- Lid over the cooling fan in the top of a motor drive. It guards the blades, lets the air out and holds the fan down. Service staff take it off on the wall every few years.
- Datum: centre of the opening, at the top wall's outer face; depths run downwards.
- Opening: 130 × 83.5 mm in a plastic wall about 2.8 mm thick. Midway along each short edge, a notch 6 mm wide admits a screwdriver.
- Fan: 80 × 80 mm, centred, its top 4 mm deep. Squeezed foam under it pushes it up.
- Free space beside the fan: from 43 to 65 mm from the centre, 40 mm deep. On the right (+X) the fan's lead crosses it, 62 mm from the centre and 12 mm deep.
- No 12.5 mm ball may pass. Warm, dusty air; the plastic must be flame-retardant.
- 20,000 a year.

The foam pushes upwards all the time, so the lid must latch positively yet open with just a screwdriver. I mould it in flame-retardant PC-ABS with a spring tab at each short end, so there are no loose screws to drop into the fan.

A barb directly on the edge of a 3 mm plate couldn't flex. Each tab therefore runs down beside the fan and back up in a V, 16.6 mm deep, with the barb at the free end. Two legs give bending length in little height. The barb catches about 0.8 mm under the wall. Small wings stop the tab after 1.6 mm of travel, before a screwdriver can overbend it.

The right-hand tab needs the place where the fan's lead crosses: the lead is 12 mm deep there, and the tab reaches down to 19.6 mm. A tab that ended above the lead would have only about half the bending length. I've therefore asked the designer of the fan's wiring to take the lead under the tab, 30 mm deep. That puts it about 10 mm below the tab and still within the 40 mm of free space.

Short ribs, 1 mm high, press on the fan's frame and keep the plate off it. The grille has ring-shaped slots 4.5 mm wide with 2.5 mm webs, crossed by three 3 mm bars. A ridge 2.5 mm high at one end gives a finger something to pull.

The part in CadQuery (millimetres):

```python
"""Fan cover. The origin is the centre of the plate's underside, 3 mm below the wall's outer face; z points up, out of the case."""

import cadquery as cq


def both(x, *ys):
    """Places left and right of the centre line."""
    return [(side * x, y) for y in ys for side in (-1, 1)]


BODY_H = 316
PLAY = 0.2
FAN = 80
FAN_T = 38
FAN_Y = 116
HATCH_L, HATCH_W, HATCH_T, TAB_W, RIDGE_H = 130, 83.5, 3, 16, 2.5
GRILLE_RADII, GRILLE_SLOT = range(14, 50, 7), 4.5
BARB = 0.8


def blocks(places, w, h, start, end, draft=0):
    """Rectangular pads or windows for the piece being built."""
    return (
        cq.Workplane("XY", origin=(0, 0, start))
        .pushPoints(places)
        .rect(w, h)
        .extrude(end - start, taper=draft)
    )


end, width = HATCH_L / 2 - PLAY, HATCH_W - 4 * PLAY

grille = cq.Sketch()
for r in reversed(GRILLE_RADII):
    grille = grille.circle(r).circle(r - GRILLE_SLOT, mode="s")
for angle in (0, 60, 120):
    grille = grille.rect(HATCH_L, 3, angle=angle, mode="s")
grille = grille.rect(HATCH_L, 74, mode="i")

# V-shaped spring tabs with a barb under the top wall
tabs = (
    cq.Workplane("XZ", origin=(end, 0, 0))
    .polyline([
        (-10.4, 0), (-7, -16.6), (-2.4, -16.6), (BARB + PLAY, -0.5), (BARB + PLAY, 0),
        (-1.4, 0), (-4.1, -14.6), (-5.3, -14.6), (-8, 0),  # the room between the legs
    ])
    .close()
    .extrude(TAB_W / 2, both=True)
    .mirror("YZ", union=True)
)
for side in (-1, 1):  # draft on the tabs' edges
    tabs = tabs.cut(
        cq.Workplane("YZ")
        .polyline([(side * TAB_W / 2, 0), (side * TAB_W / 2, -17), (side * (TAB_W / 2 - 0.5), -17)])
        .close()
        .extrude(HATCH_L, both=True)
    )

cover = (
    cq.Workplane("XY")
    .box(2 * end, width, HATCH_T, centered=(True, True, False))
    .edges("|Z")
    .fillet(1)
    .cut(cq.Workplane("XY").placeSketch(grille).extrude(HATCH_T))
    .union(blocks([(1.2 - end, 0)], 2, width - 2, HATCH_T, HATCH_T + RIDGE_H, 3))  # finger ridge
    .cut(blocks(both(end, 0), 16, TAB_W + 3, 0, HATCH_T + RIDGE_H))
    .cut(blocks(both(end, 0), 6, TAB_W + 13, 0, HATCH_T + RIDGE_H))
    .union(blocks(both(end - 0.7, 0), 1.4, TAB_W + 10, 0, HATCH_T, 1))  # wings that stop the tabs before they yield
    .union(tabs)
    .union(
        blocks(both(28, 1 - FAN / 2, FAN / 2 - 1), 16, 1.6, 0, FAN_Y + FAN_T + HATCH_T - BODY_H / 2, 3)
    )  # ribs that hold the fan down
)

result = cover
```
